- Closes the lower end of a vertical arm, carries the wrist below it, and is what the lift cylinder pulls on.
- Datum: the arm's axis at the arm's lower end face.
- Arm: 24 × 48 mm (x, y), M5 screw ports at (±6.5, ±18.5).
- Cylinder rod: M8 at (−13, 42), 160 N.
- Absorber: strikes the top at (19, 42) with 0.5 kN.
- Wrist block below: M4 screws from below at (−14, ±28) and (−2, ±28); it must be located exactly. A 22 mm bearing lies flush in its top, on the axis; only the outer ring may be touched.
- Safety pin, 10 mm, axis 16 mm below the datum at x = −6: its tip is at y = −47 when locked and −57 when free.
- A proximity switch looks down on the top near (4, −49).
- 400 a year.

Everything meets this plate from above or below, so it is a flat piece with holes: 6061 plate, milled.

The plate is 10 mm thick. That gives the M4 screws 10 mm of thread and leaves metal under the M5 countersinks. Strength asks for less. The absorber's 0.5 kN pushes the plate away from the arm, 23.5 mm outside the nearer M5 screws, which is 12 N m, or about 21 MPa across their holes.

The safety pin sets one edge. At y = −55 the plate rests over 8 mm of the locked pin and clears the free one by 2 mm. The other edge, at y = 54, takes in the rod and the absorber. The same −y side passes under the switch.

Two reamed holes at (19, ±24) hold 4 mm dowels that locate the wrist, so its screws only clamp. A recess 17 mm wide and 1 mm deep keeps the plate off the bearing's inner ring.

The part in build123d (millimetres):

```python
"""Arm plate. Its top, against the arm's lower end face, is at z = -136; x and y are from the arm's axis."""

import math
from collections import namedtuple
from functools import cache
from build123d import *

Z = Vector(0, 0, 1)
COARSE = {3: 0.5, 4: 0.7, 5: 0.8, 6: 1, 8: 1.25, 10: 1.5, 12: 1.75}
CLEARANCE = {3: 3.4, 4: 4.5, 5: 5.5, 6: 6.6, 8: 9, 10: 11}
LEAD_IN = 0.5
DRILL_POINT = 140
SUNK_HEAD = 2.24  # ISO 10642 head, in diameters
Holes = namedtuple("Holes", "kind d depth way points blind head sink pitch")


def drilled(d, depth, way, points, blind=False, head=0, sink=0):
    """Plain holes; with a head they are counterbored sink deep, or else countersunk."""
    return Holes("drill", d, depth, way, points, blind, head, sink, 0)


def reamed(d, depth, way, points, blind=False):
    """H7 seats with a lead-in; blind ones have a flat floor."""
    return Holes("ream", d, depth, way, points, blind, d + 2 * LEAD_IN, 0, 0)


def tapped(d, depth, way, points, blind=True, pitch=None):
    """Threads; blind ones are drilled three pitches deeper."""
    return Holes("tap", d, depth, way, points, blind, 0, 0, pitch or COARSE[d])


def recessed(d, depth, way, points):
    """Flat-bottomed recesses and spot faces."""
    return Holes("recess", d, depth, way, points, True, 0, 0, 0)


def both(value):
    return (-value, value)


PROFILE_BOTTOM = -136
PROFILE_PORTS = [(x, y) for x in both(6.5) for y in both(18.5)]
CYLINDER_AT = (-13, 42)
PLATE_T, PLATE_OUTLINE = 10, [(-24, -55, 4), (25, -55, 4), (25, 54, 4), (-24, 54, 8)]
PLATE_BOTTOM = PROFILE_BOTTOM - PLATE_T
WRIST_SCREWS, WRIST_DOWELS = [(x, y) for x in (-14, -2) for y in both(28)], [(19, y) for y in both(24)]  # the screws go in from below
DOWEL_D = 4
PIN_PRESS = 0.02
PLATE_HOLES = {
    "profile": drilled(CLEARANCE[5], PLATE_T, Z, [(x, y, PLATE_BOTTOM) for x, y in PROFILE_PORTS], head=5 * SUNK_HEAD),
    "bearing relief": recessed(17, 1, Z, [(0, 0, PLATE_BOTTOM)]),
    "wrist": tapped(4, PLATE_T, Z, [(x, y, PLATE_BOTTOM) for x, y in WRIST_SCREWS], blind=False),
    "dowels": reamed(DOWEL_D - PIN_PRESS, PLATE_T, Z, [(x, y, PLATE_BOTTOM) for x, y in WRIST_DOWELS]),
    "cylinder rod": drilled(CLEARANCE[8], PLATE_T, -Z, [(*CYLINDER_AT, PROFILE_BOTTOM)]),
}


def facing(at, way, across=None):
    """A place at a point, its z along way."""
    return Plane(at, x_dir=across, z_dir=way).location


def outline(corners, plane=Plane.XY):
    """A sketch through corners (u, v) or (u, v, radius)."""
    with BuildSketch() as sketch:
        Polygon(*[corner[:2] for corner in corners], align=None)
        for u, v, *radius in corners:
            if any(radius):
                fillet(sketch.vertices().sort_by_distance((u, v, 0))[0], radius[0])
    return plane * sketch.sketch


def hole_section(holes):
    r, top = holes.d / 2, max(holes.d, holes.head) / 2
    points = [(0, -1), (top, -1)]
    if holes.sink:
        points += [(top, holes.sink), (r, holes.sink)]
    elif holes.head:
        points += [(top, 0), (r, top - r)]
    points.append((r, holes.depth))
    depth = holes.depth
    if holes.kind == "tap" and holes.blind:
        r, depth = r - holes.pitch / 2, depth + 3 * holes.pitch
        points += [(r, holes.depth), (r, depth)]
    point = r / math.tan(math.radians(DRILL_POINT / 2)) if holes.blind and holes.kind in ("tap", "drill") else 0
    return [*points, (0, depth + point)]


def make_holes(table):
    for holes in table.values():
        cutter = Solid.revolve(outline(hole_section(holes), Plane.XZ).face(), 360, Axis.Z)
        with Locations([facing(point, holes.way) for point in holes.points]):
            add(cutter, mode=Mode.SUBTRACT)


@cache
def make_arm_plate():
    with BuildPart() as plate:
        extrude(outline(PLATE_OUTLINE, Plane.XY.offset(PLATE_BOTTOM)), PLATE_T)
        make_holes(PLATE_HOLES)
    return plate.part


result = make_arm_plate()
```
